- Keeps a wheel's outer ball bearing in its housing on an indoor robot of 45 kg.
- The bearing is 42 mm outside and 12 mm wide. Its outer ring lies flush with the housing's end face, which is the datum.
- That face is a flange of 76 mm diameter. Four 5.5 mm holes on a 63 mm circle pass through it, 6 mm deep, to M5 threads in the plate behind.
- A spacer of 26 mm diameter turns with the axle and passes out through the middle.
- The wheel's hub turns 12 mm in front of the face; its screw heads, on a 54 mm circle, stand 2.75 mm nearer.
- Side load when the robot is shoved: about 220 N along the axle.
- Indoors, dry. Two a year.

The load is small and the shape is flat, so a ring cut by laser from 3 mm 6061 and deburred will do; turning it would only make chips. The outside follows the flange at 76 mm.

The 36 mm bore settles the rest. It leaves 5 mm all round the turning spacer, and covers the outermost 3 mm of the bearing's radius, where the outer ring is.

Four 5.5 mm holes on the 63 mm circle let the same M5 screws hold cap, flange and plate together, so the cap needs no threads of its own. With button heads 2.75 mm high, the stack stands 5.75 mm off the flange, and 3.5 mm stays free to the hub's screw heads.

The model, in CadQuery:

```python
"""Bearing cap."""

import cadquery as cq

CLEAR = {2: 2.2, 2.5: 2.9, 3: 3.4, 4: 4.5, 5: 5.5, 6: 6.6, 8: 9}
FLANGE_D = 76
FLANGE_PCD = 63
CAP_T = 3

result = (
    cq.Workplane("XY")
    .circle(FLANGE_D / 2)
    .circle(36 / 2)
    .polarArray(FLANGE_PCD / 2, 45, 360, 4)
    .circle(CLEAR[5] / 2)
    .extrude(CAP_T)
)
```
